Body of a posable figure's right shin, threaded onto a metal bone. Distances are below the knee's axle, then ahead (+) or behind (−) of the bone's axis.

- Top: a brass eye's neck, 6 mm across the leg and 6.4 mm deep, ends at 18 mm. The frame must not turn on it.
- Bone: 5 mm diameter. Its flange, 6.4 mm across, pulls up against the frame at 56.7 mm. It should be visible from the inner side.
- Ankle fork: begins at 58 mm, 7.4 mm wide, with a 1.6 mm screw from each side at 62.4 / −2.6. The bone's end, a 3 mm stud, is glued into it. The frame keeps it aligned.
- Struts: 2.15 mm pins at 20.7 / −8.7 and 51.2 / +7.5, in slots 2.3 mm wide.
- Outer cover: on a plane 4.2 mm outward, 1.6 mm screws at 24.5 / −3.8 and 40.5 / −3.9. Two inserts at 29.2 and 37.2 / +3, 3.3 mm over the knurl, reach 1.2 mm inside that plane.
- The ankle slips at 0.16 N m.
- 150 a year.

The bone carries the bending, so the frame is a sleeve squeezed between the eye's end and the flange. That lets me print it in PA12, with all its lugs in one piece.

A 5.1 mm bore takes the bone. At the top, a pocket of 6.2 × 6.6 mm grips the last 2.8 mm of the eye's neck and keeps the shin from turning. At the bottom the walls round the bore are 1.55 mm thick, but the chamfer and the bore's lead-in thin them to 0.75 mm at the end face. The flange presses there on a ring only 0.55 mm wide, 10 mm² in all. The lead-in is therefore just 0.1 mm, as one of 0.3 mm would leave a ring of 0.35 mm and 6.7 mm²; even so the bone is only tightened until it is snug.

Two tabs, 1.6 mm thick, reach down past the flange and clasp the ankle fork's sides. They line the foot up with the knee, and the cross screws hold the fork on.

A window 11.5 mm long in the inner wall shows the bone. The strut lugs are 2 mm thick, with 2.35 mm holes, so the pins turn freely. On the outer side there are two pilots for the cover and two pockets for the ends of its inserts. The pockets are 3.5 mm wide, to clear the inserts' 3.3 mm knurl; at 3.2 mm, which would do for the plain 3 mm body, they would be 0.1 mm too narrow and the knurl would jam.

CAD program (CadQuery, mm):

```python
"""Shin frame right."""

import cadquery as cq


def both(half):
    """The span from -half to half."""
    return (-half, half)


def flipped(span):
    return (-span[1], -span[0])


GAP = 0.2  # added to the diameter of the pins' holes and the inserts' pockets
LEAD = 0.1  # lead-in of the bone's bore, small so that the flange keeps its ring
TAPPER_PILOT = 1.25
TAPPER_HOLE = 1.8
INSERT_KNURL = 3.3  # the inserts' diameter over the knurl
INSERT_L = 3
PIN_D = 2.15
EYE_T = 6
EYE_NECK = 6.4
KNEE_EYE_REACH = 18
TIBIA_D = 5
TIBIA_FLANGE = (-58, -56.7)
SHIN_STRUT_FOOT = (-51.2, 7.5)
SHIN_TOP = (both(4.2), (-27, -15.2), (-5.2, 4.2))
SHIN_MIDDLE = ((-3.4, 4.2), (-43, -26), (-5.4, 3.6))
SHIN_WINDOW = ((-4, -1), (-40.5, -29), (-4.2, 2.2))
SHIN_BOTTOM = (both(4.2), (TIBIA_FLANGE[1], -42), both(4.1))
SHIN_TAB, SHIN_TAB_SCREW = ((3.7, 5.3), (-64.6, -55), (-4.8, 0)), (-62.4, -2.6)
SHIN_COVER_X = (4.2, 6)
SHIN_COVER_SCREWS = [(-24.5, -3.8), (-40.5, -3.9)]
SHIN_MOUNTS = [(-29.2, 3), (-37.2, 3)]
CALF_TOP = (-20.7, -8.7)
LUG_R = 2.3
LUG_HALF = 1
FAR = 100
THROUGH = both(FAR)


def block(box, edge=0):
    body = cq.Workplane("XY").box(*(hi - lo for lo, hi in box))
    if edge:
        body = body.edges().chamfer(edge)
    return body.translate(tuple((lo + hi) / 2 for lo, hi in box))


def holes(centres, d, span=THROUGH):
    """Cutters along x for holes at centres of (y, z)."""
    return (
        cq.Workplane("YZ", origin=(span[0], 0, 0))
        .pushPoints(centres)
        .circle(d / 2)
        .extrude(span[1] - span[0])
    )


def bore(d, mouth, end):
    """A cutter along y from mouth up to end, with a lead-in at the mouth."""
    return (
        cq.Workplane("XY")
        .polyline([(0, mouth), (d / 2 + LEAD, mouth), (d / 2, mouth + LEAD), (d / 2, end), (0, end)])
        .close()
        .revolve(360, (0, 0, 0), (0, 1, 0))
    )


def lug(eye, root_z, r=LUG_R):
    """An arm from its root, round about the eye at its end."""
    y, z = eye
    tip = z + r if z > root_z else z - r
    return (
        cq.Workplane("YZ")
        .moveTo(y - r, root_z)
        .lineTo(y - r, z)
        .threePointArc((y, tip), (y + r, z))
        .lineTo(y + r, root_z)
        .close()
        .extrude(LUG_HALF, both=True)
    )


def make_shin_frame_left():
    """Clamped between the knee eye and the tibia's flange."""
    return (
        block(SHIN_TOP, 0.7)
        .union(block(SHIN_MIDDLE, 0.7))
        .union(block(SHIN_BOTTOM, 0.7))
        .union(block(SHIN_TAB))
        .union(block((flipped(SHIN_TAB[0]), *SHIN_TAB[1:])))
        .cut(block(SHIN_WINDOW))
        .union(lug(CALF_TOP, -4))
        .union(lug(SHIN_STRUT_FOOT, 3))
        .cut(holes([CALF_TOP, SHIN_STRUT_FOOT], PIN_D + GAP))
        .cut(block((both(EYE_T / 2 + 0.1), (-KNEE_EYE_REACH, 0), both(EYE_NECK / 2 + 0.1))))
        .cut(bore(TIBIA_D + 0.1, TIBIA_FLANGE[1], 0))
        .cut(holes(SHIN_COVER_SCREWS, TAPPER_PILOT, (-0.3, FAR)))
        .cut(holes(SHIN_MOUNTS, INSERT_KNURL + GAP, (SHIN_COVER_X[1] - INSERT_L - 0.4, FAR)))
        .cut(holes([SHIN_TAB_SCREW], TAPPER_HOLE))
    )


piece = make_shin_frame_left()

result = piece.mirror("YZ")
```
